Please design the fixed pole of the short-circuit magnet in a miniature circuit breaker. It attracts a steel plunger, stops it after 3 mm, and lets a striker rod out to the trip lever.

Depths run inwards from the outer face of the steel yoke, which is 1 mm thick with a 6.4 mm hole. Below it, the plastic bobbin is 6.45 mm wide from 1.05 to 7.6 mm deep, then 6.14 mm. The plunger is 6 mm thick. Its nose steps to 5.4 mm and tapers to 3 mm over the last 3 mm; at rest the tip is 7.6 mm deep. The rod is 1.5 mm thick, with a 2.6 mm collar whose top is 6.8 mm deep at rest. On it stands the return spring, 2.6 mm wide, 5.8 mm long at rest and 2.8 mm at full stroke, pushing with 0.6 to 1.0 N.

The trip lever passes 2.3 mm above the yoke. A 10 kA fault makes the plunger strike hard. Yearly need: 1,000,000.

This part has to conduct flux and is needed a million times a year, so it is cold headed from low-carbon steel C10C, which is soft magnetically and under the punch.

A flat pole would start with a 3 mm gap. Here the mouth is a cone, 5.5 mm narrowing to 3.1 mm over 3 mm, which takes in the plunger's nose with 0.05 mm to spare all round when it is centred. The plunger's play in the bobbin is (6.14 − 6) / 2 = 0.07 mm a side, so the nose may touch the cone just before the stop; at 22° to the axis, the cone then centres it and does not jam. At rest the nearest edges are only (5.5 − 3.0) / 2 = 1.25 mm apart, which keeps up the pull over the long stroke. The flat ring around the mouth stops the plunger's shoulder.

Behind the cone, a 3.1 mm bore holds the spring and ends 6.6 mm from the mouth, which gives the spring its 5.8 mm. A 1.8 mm hole lets the rod through.

The body measures 6.49 mm: 0.09 mm tight in the yoke and 0.04 mm in the bobbin, with a tapered lead-in. A head, 7.8 mm wide and 0.8 mm thick, rests on the yoke. It sets the depth, and takes the magnet's inward pull. The plunger's blow drives the core outwards, where only the press fit holds it; whether it stays put must be tried with 10 kA faults on samples before the tools are made.

The model, in build123d:

```python
"""Core. Z = 0 is its mouth, 7.6 deep; Z runs outwards, and the yoke's outer face is at Z = 7.6."""

from build123d import *

core_d = 6.4
core_l = 7.6
stroke = 3
cone_l, cone_r = 3, (2.7, 1.5)  # conical poles keep up the pull over the long stroke
collar_t = 0.8
plunger_spring = (0.2, 2.6, 8, 10, 5.8)


def outline(*points, r=0):
    with BuildSketch() as s:
        Polygon(*points, align=None)
        if r:
            fillet(s.vertices(), r)
    return s.sketch


def turned(*profile):
    with BuildPart() as p:
        revolve(Plane.XZ * outline(*profile))
    return p.part


def core_profile():
    r, head, seat = core_d / 2 + 0.045, core_d / 2 + 0.7, cone_l + collar_t + plunger_spring[-1] - stroke
    mouth, bore = (x + 0.05 for x in cone_r)
    return [(bore, seat), (bore, cone_l), (mouth, 0), (r - 0.15, 0), (r, 0.4), (r, core_l), (head, core_l), (head, core_l + 0.8), (0.9, core_l + 0.8), (0.9, seat)]


result = turned(*core_profile())
```
